This part holds the lower rear corner of a robot's plastic front panel to its frame, one on each side, 120 a year. The frame offers the underside of an 8 mm steel plate, whose edge stops 11 mm short of the panel's inner face; screws can come down through that plate. The panel is 3 mm thick and leans inward by about 2 degrees as it rises. Its fixing hole lies 10 mm above the plate's underside. Once the panel is on, nobody can reach behind it. A knee may push on the panel there with 200 N, and the part must not swing round when the screw is tightened. The air is dusty and the room is heated.

An angle does it: a foot under the plate, and a leg that rises past the plate's edge and lies against the panel at its 2 degree lean. It is laser cut from 5 mm mild steel, bent once and zinc plated.

Nobody can hold a nut behind the panel, so the leg itself is tapped M5; 5 mm gives six turns of thread. The foot has two M5 threads 14 mm apart, which keep the bracket square. They lie 22 mm in from the panel, so they land 11 mm inside the plate's edge.

The inner bend radius is 5 mm. The bend ends 10 mm above the foot's outer face and the leg's thread starts at 12.5 mm. Those 2.5 mm are too few in 5 mm plate: bending would pull a hole there out of shape. So the laser leaves the leg blank, and its hole is drilled 4.2 mm and tapped after bending. The part is 28 mm wide, and a 200 N push 12.5 mm above the foot's middle gives about 21 MPa. It is symmetrical and fits either side.

The model, in CadQuery:

```python
"""Visor bracket. z = 0 is the foot's outer face, 5 mm below the plate's underside; x = 0 is the leg's outer face at the panel's fixing hole, and x points out of the robot."""

import math
import cadquery as cq

SHELL_ROWS = [(56, 252, 215, 263, 316, 8), (250, 243, 206, 254, 307, 17), (440, 222, 186, 234, 286, 28)]  # z, half width, corner x, corner y, half length, corner radius
BRACKET_T, BRACKET_W, BRACKET_TIP, BRACKET_TOE, BRACKET_PITCH = 5, 28, 9, 7, 14  # two screws in each foot keep it square
VISOR_LOW_Z = 110
VISOR_SCREW_Y = 182
CASTOR_H = 100


def sin(angle):
    return math.sin(math.radians(angle))


def cos(angle):
    return math.cos(math.radians(angle))


def tan(angle):
    return math.tan(math.radians(angle))


def shell_row(z):
    """The shell's plan at any height, on a parabola through the three rows."""
    levels = [row[0] for row in SHELL_ROWS]
    weights = [math.prod((z - b) / (a - b) for b in levels if b != a) for a in levels]
    return [sum(w * row[k] for w, row in zip(weights, SHELL_ROWS)) for k in range(1, 6)]


def plan_radii(row):
    """Radii of the side arcs and of the end arcs."""
    side, corner_x, corner_y, end, _ = row
    return [(chord**2 + rise**2) / (2 * rise) for chord, rise in ((corner_y, side - corner_x), (corner_x, end - corner_y))]


def on_plan(row, wall, along, inset=0):
    """x, y and the outward heading of a point on the "right", "left", "front" or "rear" arc of a plan."""
    side_r, end_r = plan_radii(row)
    radius, crown = (side_r, row[0]) if wall in ("right", "left") else (end_r, row[3])
    turn = math.degrees(math.asin(along / (radius - inset)))
    out = crown - radius + (radius - inset) * cos(turn)
    return {"right": (out, along, turn), "left": (-out, along, 180 - turn), "front": (along, out, 90 - turn), "rear": (along, -out, turn - 90)}[wall]


def wall_lean(wall, along, z):
    """Degrees by which the shell leans inward there."""
    (x0, y0, heading), (x1, y1, _) = (on_plan(shell_row(z + step), wall, along) for step in (-0.5, 0.5))
    return math.degrees(math.atan((x0 - x1) * cos(heading) + (y0 - y1) * sin(heading)))


foot, inward = CASTOR_H - BRACKET_T, 22  # height of the foot's outer face, and from the panel in to its screw

# Height and lean of the leg that lies against the panel.
height = VISOR_LOW_Z - foot
lean = round(wall_lean("right", VISOR_SCREW_Y, (VISOR_LOW_Z + foot) / 2), 1)
half = BRACKET_T / 2

toe = -inward - BRACKET_TOE
tip = height + BRACKET_TIP
tip_x = -half / cos(lean) - BRACKET_TIP * tan(lean)
outer_bend = (height * tan(lean), 0)
inner_bend = ((height - BRACKET_T) * tan(lean) - BRACKET_T / cos(lean), BRACKET_T)

angle = (
    cq.Workplane("XZ")
    .polyline([
        (toe, 0),
        outer_bend,
        (tip_x + half * cos(lean), tip + half * sin(lean)),
        (tip_x - half * cos(lean), tip - half * sin(lean)),
        inner_bend,
        (toe, BRACKET_T),
    ])
    .close()
    .extrude(BRACKET_W / 2, both=True)
)

# the inner radius of the bend is one thickness
for (x, z), radius in ((outer_bend, 2 * BRACKET_T), (inner_bend, BRACKET_T)):
    angle = angle.edges("|Y").edges(cq.selectors.NearestToPointSelector((x, 0, z))).fillet(radius)

# The screw's place on the leg's outer face
bracket_face = cq.Plane(origin=(0, 0, height), xDir=(0, 1, 0), normal=(cos(lean), 0, sin(lean)))

result = (
    angle
    .copyWorkplane(cq.Workplane("XY", origin=(-inward, 0, BRACKET_T)))
    .pushPoints([(0, -BRACKET_PITCH / 2), (0, BRACKET_PITCH / 2)])
    .hole(5, BRACKET_T)
    .copyWorkplane(cq.Workplane(bracket_face))
    .pushPoints([(0, 0)])
    .hole(5, BRACKET_T)
)
```
